An instrument projects its scale through the side wall onto a ground glass, 44.6 x 42.6 x 2 mm, that people read standing beside it under workshop lights. We need the part that holds and shades this glass, 200 a year.

Take as datum the point where the beam's axis crosses the wall's seat. The beam rises outward at 22 degrees, and the glass must be centred on it about 29 mm further along. The wall's window is 34 mm wide and 38 mm high, its middle 2.7 mm below the datum; the beam spreads from a lens about 90 mm before the datum. Three M4 screws come from inside: seen from outside, two at 24 mm to the right, 15.3 mm above and 44.7 mm below the datum, and one 14 mm to the left, 44.7 mm below. A 4 mm cover surrounds the seat with a notch 62.2 mm wide, whose floor is 55.3 mm below the datum. Oil and knocks are normal.

The screen's angle and distance set the reading's sharpness, so its seat and the wall seat belong in one rigid piece. I mill it from 6061 aluminium; 200 a year does not repay a casting die.

The body is 61 mm wide, leaving 0.6 mm a side in the cover's notch, and 93 mm high. Its sloping face looks 38 degrees upward, toward a standing reader, which puts the glass only 16 degrees off square to the beam.

The glass lies 6 mm below that face for shade, and the recess flares at 30 degrees so that the scale can still be seen from the side. Behind it, a 38 x 36 mm passage leaves a 3.5 mm ledge all round, to which the glass is cemented. Light for the picture's top edge crosses the wall seat 15.6 mm above the datum. A passage square to the glass would meet the seat at 12.8 mm and keep the light from the top 3 mm or so of the picture. So the passage slants: its upper wall runs straight from the ledge to 16.3 mm above the datum at the wall seat, level with the window's top edge. The three M4 threads are 11.5 mm deep from the back and miss the passage, so no screw shows outside. Outer edges are rounded 2 to 3 mm.

The model, in CadQuery:

```python
"""Hood. Seen from outside, x runs to the right, y up and z outward; the brief's datum is at (0, 54.7, -4)."""

from math import cos, radians, sin
import cadquery as cq

PITCH = {3: 0.5, 4: 0.7, 5: 0.8, 6: 1, 8: 1.25, 10: 1.5, 12: 1.75, 16: 2}
COVER_T = 4
HOOD_B = 61
HOOD_H = 93
HOOD_TOP = 10
HOOD_FOOT = 17
HOOD_FACE = 59
HOOD_TILT = 38
SCREEN, SCREEN_R, BEVEL, LIGHT_WAY = (45, 43, 2), 3, 6, (38, 36, 6.5)
HOOD_SCREWS = ((24, 70), (24, 10), (-14, 10))
WINDOW_TOP = 71  # top edge of the wall's window


def polar(r, angle):
    return cq.Vector(r * cos(radians(angle)), r * sin(radians(angle)))


def rounded(width, height, r):
    return cq.Sketch().rect(width, height).vertices().fillet(r)


def tapped(d, depth, pitch=None):
    """A blind thread below z = 0, with its core hole two and a half pitches deeper."""
    pitch = pitch or PITCH[d]
    core, floor = d - pitch, -depth - 2.5 * pitch
    thread = cq.Workplane("XY").circle(d / 2).extrude(-depth)
    return thread.union(cq.Workplane("XY").circle(core / 2).extrude(floor))


HOOD_DOWN = polar(HOOD_FACE, 180 - HOOD_TILT)  # along the screen, as (up, out)
SCREEN_FACE = cq.Plane(
    origin=(0, HOOD_H + HOOD_DOWN.x / 2, HOOD_TOP + HOOD_DOWN.y / 2),
    xDir=(1, 0, 0),
    normal=(0, sin(radians(HOOD_TILT)), cos(radians(HOOD_TILT))),
)


def hood_side():
    points = [
        (0, -COVER_T),
        (HOOD_H, -COVER_T),
        (HOOD_H, HOOD_TOP),
        (HOOD_H + HOOD_DOWN.x, HOOD_TOP + HOOD_DOWN.y),
        (0, HOOD_FOOT),
        (0, -COVER_T),
    ]
    return cq.Sketch().polygon(points).vertices().fillet(3)


hood = (
    cq.Workplane("YZ", origin=(-HOOD_B / 2, 0, 0))
    .placeSketch(hood_side())
    .extrude(HOOD_B)
    .faces("|X")
    .edges()
    .fillet(2)
)

opening = rounded(*SCREEN[:2], SCREEN_R)
pocket = cq.Workplane(SCREEN_FACE).placeSketch(opening).extrude(-BEVEL - SCREEN[2])
bevel = (
    cq.Workplane(SCREEN_FACE)
    .workplane(offset=-BEVEL)
    .placeSketch(opening)
    .extrude(BEVEL + 1, taper=-30)
)
# The passage slants, so that its upper wall runs from the ledge to the window's top edge
ledge_top = cq.Vector(0, LIGHT_WAY[1] / 2, -BEVEL - SCREEN[2])
slant = SCREEN_FACE.toLocalCoords(cq.Vector(0, WINDOW_TOP, -COVER_T)) - ledge_top
passage = rounded(*LIGHT_WAY)
light_way = (
    cq.Workplane(SCREEN_FACE)
    .workplane(offset=-BEVEL - SCREEN[2])
    .placeSketch(passage, passage.moved(cq.Location(slant * 4)))  # out through the back
    .loft()
)
hood = hood.cut(pocket).cut(bevel).cut(light_way)

screw_hole = tapped(4, 11.5).rotate((0, 0, 0), (1, 0, 0), 180)
for u, v in HOOD_SCREWS:
    hood = hood.cut(screw_hole.translate((u, v, -COVER_T)))

result = hood
```
